The control box of a pool cleaner is two plastic shells that hold mains parts. It gets rained on, hosed and knocked against walls. I need one part that seals their joint and takes the knocks.

Take the joint's middle plane as zero. The shells' rims are flat and stop 1 mm above and below it, so they end 2 mm apart. The outline is a rounded square, 206 mm long and about 193 mm wide, and very slightly narrower toward one end. The walls are 2.6 mm thick. Outside, they fall away from the rim by about 2 mm over the first 19 mm. Four screws inside the box, at 52 mm lengthwise and 66 mm across from the centre, pull the shells together. Sun, chlorine and up to 60 °C. 40,000 a year.

Sealing and bumping both want soft rubber, so one ring does both. I choose EPDM of 40 Shore A, which stands sun, chlorine and 60 °C, and yields to just four screws.

Its section is a T on its side. The web lies between the rims and is 2.5 mm thick in a gap of 2 mm, so it is squeezed by 20%. It reaches 3.6 mm inward from the outline, 1 mm past the inside of the walls, so it covers the whole rim even if it sits a little off.

The outer flange is 17 mm high and about 2 mm thick, and hides the joint above and below. It clears the shells by 0.1 mm at the rim, so it slips on without stretching and also locates the web. The ring is pressed in a mould that parts along its web, and follows the slightly narrowed outline, so it lies right only one way round.

The part in build123d (millimetres):

```python
"""Box band. Bumper of 40 Shore A round the joint; its web is the gasket between the halves."""

import math
from build123d import *

BOX_HIGH = [(1, 103, 96), (20, 101, 94), (40, 93, 86), (55, 76, 71), (62, 58, 55)]
BAND_HALF = 8.5


def polar(radius, degrees):
    return radius * math.cos(math.radians(degrees)), radius * math.sin(math.radians(degrees))


def box_wire(z, long, wide):
    """A rounded square, a little narrower toward -x."""
    row = []
    for c, s in (polar(1, a) for a in range(0, 360, 15)):
        r = (abs(c) ** 3.6 + abs(s) ** 3.6) ** (-1 / 3.6)
        row.append((long * r * c, wide * r * s * (1 + 0.03 * r * c), z))
    return Wire([Edge.make_spline(row, periodic=True, parameters=list(range(25)))])


z, long, wide = BOX_HIGH[0]
ring = lambda grow, half: Solid.extrude(Face(box_wire(-half, long + grow, wide + grow)), (0, 0, 2 * half))
with BuildPart() as band:
    add(ring(2.2, BAND_HALF))
    add(ring(0.1, BAND_HALF), mode=Mode.SUBTRACT)
    add(ring(1, z + 0.25))
    add(ring(-3.6, BAND_HALF), mode=Mode.SUBTRACT)

result = band.part
```
